On the roof of a ball launcher's base, 405 x 92 mm, a raised deck closes the openings round four upright tubes and carries a stirrer's bearings. Take x from the main column's axis and heights from the roof's back edge, its highest: the column (60.3 mm) is at 0, a hopper neck (50.8) at 188, a thin tube (12.7) at -74.5 and a cable column (17.5) at -92.5; the last two slide 160 mm by hand, and the cable column needs guiding here. The stirrer shaft at x = 128 turns at 30 rpm in two flanged bushes, 8 x 12 x 8 with a 2 mm flange, whose outer faces lie at +75 and -11.5, and takes up to 24 N sideways at +138, when its bar jams, and with it 52 N at -31 from the bevel gear that drives it. A steel frame 4.5 mm under the roof's back edge has a 17.4 mm hole for the shaft's bearing and an M4 thread at x = 60; over these the roof has openings of 25 and 22 mm. The roof is flat from x = -127 to 220 and falls 0.6° toward the front (-y). It works indoors; 2,000 are needed a year.

The deck has to cover, guide and carry a bearing, so one ABS moulding does all three. It is a shell 347 x 76 x 48 mm with 3 mm walls and 1° of draft.

The bearing is a tube moulded through the deck. The bushes' middles are 78.5 mm apart, so 24 N at 67 mm above the upper one loads it with 24 x 145.5 / 78.5 = 44 N and the lower with 20 N. The gear's 52 N, 23.5 mm below the lower one, adds 52 x 102 / 78.5 = 68 N there and 16 N above. At worst the upper bush carries 60 N and the lower 88 N, or 88 / (8 x 8) = 1.4 N/mm², which is little for a sintered bush. Each seat is 11.9 mm for a press fit and 6 mm deep; between them the bore tapers to the middle, so that two core pins can leave. The tube's foot, 17.1 mm, drops into the frame's 17.4 mm hole and places the deck.

The cable column slides in a collar 24 mm long, with 0.4 mm of play at its narrow end. The other tubes pass with 0.5 to 0.8 mm. The post of one sunk M4 screw stands on the steel frame, so its clamping force does not bend the roof. The deck's rim is level and carries nothing: it clears the sloping roof by 0.1 mm at the back and 0.9 mm in front.

The part in CadQuery (millimetres):

```python
"""Deck. The roof's back edge lies at z = 220, the steel frame's top at z = 215.5."""

import math
import cadquery as cq

THIN = 2
THICK = 3
DRAFT, LEAST = 1, 0.6  # degrees
M4_FREE = 4.8
BUSH_SEAT = 11.9
BASE_H = 220
CHASSIS_H = 215.5
COLUMN_X, ROD_X, NECK_X, STIRRER_X = -92.5, -74.5, 188, 128  # cable column, the thin tube beside it, hopper neck, stirrer
DECK_X0, DECK_X1, DECK_Y, DECK_TOP = -124, 223, 38, 268
DECK_SCREW, STIRRER_BOSS_D, STIRRER_TOP, STIRRER_TUBE = (60, 0), 34, 293, 17
STIRRER_FOOT = CHASSIS_H - 5  # lower end of its bearing tube
COLUMN_D = 60.325
NECK_D = 50.8
GUIDE_D = 17.462
ROD_D = 12.7
HERE = (0, 0)
M4_WELL = (9, M4_FREE)


def boss(z, spot, d, height, draft=DRAFT):
    """A round feature that narrows by its draft on its way from level z."""
    tip = d / 2 - abs(height) * math.tan(math.radians(draft))
    cone = cq.Solid.makeCone(d / 2, tip, abs(height), cq.Vector(*spot, z), cq.Vector(0, 0, math.copysign(1, height)))
    return cq.Workplane(obj=cone)


def bore(z, spot, d, height):
    """A straight round tool from level z."""
    return cq.Workplane("XY", origin=(*spot, z)).circle(d / 2).extrude(height)


def deck_form(inset):
    outline = (
        cq.Sketch()
        .rect(DECK_X1 - DECK_X0 - 2 * inset, 2 * (DECK_Y - inset))
        .vertices()
        .fillet(DECK_Y - 4 - inset)
    )
    body = (
        cq.Workplane("XY", origin=((DECK_X0 + DECK_X1) / 2, 0, BASE_H - inset))
        .placeSketch(outline)
        .extrude(DECK_TOP - BASE_H, taper=DRAFT)
        .faces(">Z")
        .edges()
        .fillet(3.5 - inset)
    )
    dome = (
        boss(DECK_TOP - 4 - inset, (STIRRER_X, 0), STIRRER_BOSS_D - 2 * inset, STIRRER_TOP - DECK_TOP + 4, 1.5)
        .faces(">Z")
        .edges()
        .fillet(3.5 - inset)
    )
    return body.union(dome)


stirrer, guide = (STIRRER_X, 0), (COLUMN_X, 0)
half = (STIRRER_TOP - STIRRER_FOOT) / 2 - 6

deck = (
    deck_form(0)
    .cut(deck_form(THICK))
    .cut(bore(DECK_TOP, HERE, COLUMN_D + 0.6, -THICK))
    .cut(bore(DECK_TOP, (NECK_X, 0), NECK_D + 0.5, -THICK))
    .union(boss(DECK_TOP - 1, guide, GUIDE_D + 5, -20, LEAST))  # the cable column slides here
    .union(boss(DECK_TOP - 1, guide, GUIDE_D + 4.6, 4, 3))
    .cut(bore(DECK_TOP, (ROD_X, 0), ROD_D + 0.8, -THICK))
    .cut(boss(DECK_TOP + 3, guide, GUIDE_D + 0.9, -24, LEAST))
    .union(boss(CHASSIS_H, stirrer, STIRRER_TUBE + 2, STIRRER_TOP - CHASSIS_H - 1, -LEAST))  # bearing tube
    .union(boss(CHASSIS_H, stirrer, STIRRER_TUBE + 0.1, STIRRER_FOOT - CHASSIS_H))
    .cut(bore(STIRRER_TOP, stirrer, BUSH_SEAT, -6))
    .cut(bore(STIRRER_FOOT, stirrer, BUSH_SEAT, 6))
    .cut(boss(STIRRER_TOP - 6, stirrer, BUSH_SEAT, -half, LEAST))
    .cut(boss(STIRRER_FOOT + 6, stirrer, BUSH_SEAT, half, LEAST))
)

# Hollow post that sinks the screw head: from the outside face to the seat, depth away.
head, free = M4_WELL
depth = DECK_TOP - CHASSIS_H
widening = 2 * depth * math.tan(math.radians(LEAST))
deck = (
    deck.union(boss(DECK_TOP - 1, DECK_SCREW, head + 2 * THIN - 0.6 + widening, 1 - depth, LEAST))
    .cut(boss(DECK_TOP, DECK_SCREW, head + widening, THIN - depth, LEAST))
    .cut(bore(DECK_TOP, DECK_SCREW, free, -depth))
)

result = deck
```
